A fire monitor's turret turns on a fixed, upright water pipe: yours. Heights are from its foot.

Below, a flange with a spigot of 89.9 x 22 mm holds it by six M8 screws on a 112 circle; an O-ring of 80 x 2 on the spigot's end seals the joint. A cable drum with a 99 bore sits at 40, on four M5 on a 116 circle. Bearings of 90 bore start at 55 (13 wide) and 135 (18 wide), with a spacer between their inner rings from 68 to 135. A keyed worm wheel, also 90 bore, fills 153 to 187; a nut M85 x 2, 16 high, clamps the stack. Above, a turning sleeve of 80 bore runs on two O-rings of 3.5 cord at 208.5 and 218.5, with a drain at 213; its room ends at 227. A 12 mm stop key, 50 long, sits at 101.5, through a window in the spacer and in line with the wheel's key. Anticlockwise from it, seen from above, the M8 screws start at 15 degrees and the M5 at 45.

Water: 12 bar, 80 L/s. Recoil: 3.5 kN at 319. Worm torque: 368 N m peak. 200 a year.

All that sits above the collar goes on from above, so the diameters step down: a 130 mm collar, 98 as the lower bearing's shoulder at 55, 90 for bearings and wheel, the M85 thread, then 79.7 in the sleeve. The pipe ends at 225.

The bore is 68. At the lower bearing the recoil bends the 90 mm section with 3,500 x 0.264 = 924 N m, or 19 MPa. The thinnest wall, 3.2 mm under the O-rings, sees 13 MPa from the water. So 6061-T6 does, turned from hollow bar and painted where it shows.

Between the O-ring grooves a shallow third one collects leakage for the drain. The wheel's key seat is 8 wide and 4 deep; peak torque presses its side with about 120 MPa. The collar takes the six M8 from below, a recess for the spigot and its O-ring, and two radial M8 lock screws.

The part in CadQuery (millimetres):

```python
"""Standpipe."""

import math
import cadquery as cq

COLLAR_Z = 675
DRUM_Z = 715
BEARING_ZS = (730, 810)
WORM_Z = 852
ELBOW_Z = 896
ELBOW_SCREW_Z = 888
LOCK_SCREWS, SPANNER_HOLES, LOCK_SCREW_Z = (30, 210), (150, 330), 14
COLLAR_POCKET, COLLAR_POCKET_Z = (22, 20, 4, 5), 20  # height, width, corner, depth
COLLAR_SPIGOT, COLLAR_CIRCLE = (90, 22), 112  # six screws from below clock the standpipe and carry the pan torque
WORM_FACE = 20


def sin(degrees):
    return math.sin(math.radians(degrees))


def cos(degrees):
    return math.cos(math.radians(degrees))


def turned(*points):
    """A round piece from its half section: corners (diameter, z) or (diameter, z, chamfer)."""
    spots, section = [cq.Vector(p[0] / 2, p[1]) for p in points], []
    for k, p in enumerate(spots):
        if len(points[k]) < 3:
            section.append(p)
            continue
        for q in (spots[k - 1], spots[(k + 1) % len(spots)]):
            section.append(p + (q - p).normalized() * points[k][2])
    return cq.Workplane("XZ").polyline(section).close().revolve(360, (0, 0, 0), (0, 1, 0))


def stud_end(d, shoulder, end, pitch):
    """Corners of an outside thread of diameter d, from its relief at the shoulder to its chamfered end."""
    way, root = math.copysign(1, end - shoulder), d - 1.5 * pitch
    relief = shoulder + way * (4 if pitch > 1.5 else 3.15)
    return [(root, shoulder), (root, relief), (d, relief), (d, end, 0.75 * pitch)]


def groove(d, floor, middle, width):
    """Corners of a groove in a diameter d, toward +z."""
    return [(d, middle - width / 2), (floor, middle - width / 2), (floor, middle + width / 2), (d, middle + width / 2)]


def radial(angle, r, z):
    """The tangent plane on a round piece."""
    return cq.Plane(origin=(r * cos(angle), r * sin(angle), z), xDir=(0, 0, 1), normal=(cos(angle), sin(angle), 0))


def key_seat(plane, length, width, depth):
    """A round-ended seat for a parallel key, along the plane's x."""
    return cq.Workplane(plane).slot2D(length, width).extrude(-depth)


COLLAR_POCKETS = [radial(angle, 65, COLLAR_POCKET_Z) for angle in range(0, 360, 90)]
LOWER_BEARING, UPPER_BEARING = (90, 115, 13), (90, 125, 18)  # 61818, and 61918, which takes the water's thrust
PAN_SPACER_Z, PAN_WHEEL_Z, PAN_NUT_Z = BEARING_ZS[0] + LOWER_BEARING[2], BEARING_ZS[1] + UPPER_BEARING[2], WORM_Z + WORM_FACE / 2
PAN_SPACER_L = BEARING_ZS[1] - PAN_SPACER_Z
PAN_SEAL_ZS = (883.5, 893.5)
STANDPIPE_KEY = radial(0, 45, PAN_WHEEL_Z + 17 - COLLAR_Z), 25, 8, 4
STOP_KEY = (radial(0, 45, PAN_SPACER_Z + PAN_SPACER_L / 2 - COLLAR_Z), 50, 12, 4)

drum, seat, nut, low, high, weep, end = (z - COLLAR_Z for z in (DRUM_Z, BEARING_ZS[0], PAN_NUT_Z - 0.5, *PAN_SEAL_ZS, ELBOW_SCREW_Z, ELBOW_Z + 4))
d, floor = COLLAR_SPIGOT[0], COLLAR_SPIGOT[1] + 0.2
p = turned((84, floor + 1.4), (84, floor), (d, floor), (d, 0, 0.5), (130, 0, 1), (130, drum, 1), (98, drum), (98, seat, 1), (90, seat), (90, nut, 0.5), *stud_end(85, nut, nut + 17, 2),
           (79.7, nut + 17), *groove(79.7, 74.4, low, 4.4), *groove(79.7, 77.7, weep, 2), *groove(79.7, 74.4, high, 4.4), (79.7, end, 1.5), (68, end), (68, floor + 1.4))
p = p.cut(key_seat(*STANDPIPE_KEY)).cut(key_seat(*STOP_KEY))
p = p.cut(cq.Workplane("XY").polarArray(COLLAR_CIRCLE / 2, 15, 360, 6).circle(8 / 2).extrude(22))
p = p.cut(cq.Workplane("XY").workplane(offset=drum).polarArray(116 / 2, 45, 360, 4).circle(5 / 2).extrude(-13))
for angles, d, depth in ((SPANNER_HOLES, 9, 4), (LOCK_SCREWS, 8, 22)):
    for angle in angles:
        p = p.cut(cq.Workplane(radial(angle, 65, LOCK_SCREW_Z)).circle(d / 2).extrude(-depth))
height, width, corner, depth = COLLAR_POCKET
pocket = cq.Sketch().rect(height, width).vertices().fillet(corner).reset()
for face in COLLAR_POCKETS:
    p = p.cut(cq.Workplane(face).placeSketch(pocket).extrude(-depth))

result = p
```
